Inside the lower housing of a wood band saw, a plywood block strips sawdust from the running blade; this part holds the block at 45 degrees and leads the chips down to a suction port in the side wall. It stands out from the housing's back wall, and from that wall's inner face the block's two M5 screws lie at 19.3 and 49.3 mm, the wheel's rim begins at 63.3 mm and the widest blade at 64.8 mm. The 9 mm block reaches 20 mm down the slope from its screws, the side wall is 23.3 mm from them, measured level, and the yearly need is 3,000.

The block needs a firm, sloping seat that is held at one end only, since wheel and blade pass the other. A flat piece of 6.35 mm S235 plate does this, laser-cut to 52 x 59.3 mm and welded to the back wall by its rear edge.

The thickness lets the M5 screws hold in the plate itself, with 6.35 / 0.8 = 8 turns of thread. No nuts are then needed on the underside.

The front edge stops 4 mm behind the wheel's rim and 5.5 mm behind the widest blade; the block alone reaches on to the blade. Down the slope the plate extends 26 mm from the screws. That is 6 mm beyond the block, so chips slide off toward the port, and it ends 5 mm short of the side wall.

The model, in build123d:

```python
"""Chip tray. Leads the chips to the side port.
Drawn level, with its top on z = 0 and the screws on x = 0; the back wall's inner face is at y = 50.66. It is welded in at 45 degrees, with -x down the slope."""

from build123d import *

UP = (0, 0, 1)
DOWN = (0, 0, -1)
RIGHT = (1, 0, 0)
ADD = Mode.ADD
CUT = Mode.SUBTRACT
WALL_T = 2.66
PLATE_T = 6.35
BACK_Y = 48
INSIDE_Y = BACK_Y + WALL_T
CHIP_SCREW_YS = (70, 100)


def at(point, way=UP, turn=0):
    """A place whose z points the given way; its y stays upright, unless it is turned."""
    across = Vector(UP).cross(Vector(way))
    return Location(Plane(point, across if across.length else RIGHT, way)) * Rot(0, 0, turn)


def block(x0, x1, y0, y1, z0, z1, mode=ADD):
    with Locations((x0, y0, z0)):
        Box(x1 - x0, y1 - y0, z1 - z0, align=Align.MIN, mode=mode)


def boss(d, length, places, way=UP, mode=ADD):
    with Locations(*[at(p, way) for p in places]):
        Cylinder(d / 2, length, align=(Align.CENTER, Align.CENTER, Align.MIN), mode=mode)


def drill(d, depth, places, way=UP):
    boss(d, depth, places, way, CUT)


with BuildPart() as part:
    block(-26, 26, INSIDE_Y, 110, -PLATE_T, 0)
    drill(5, PLATE_T, [(0, y, 0) for y in CHIP_SCREW_YS], DOWN)

result = part.part
```
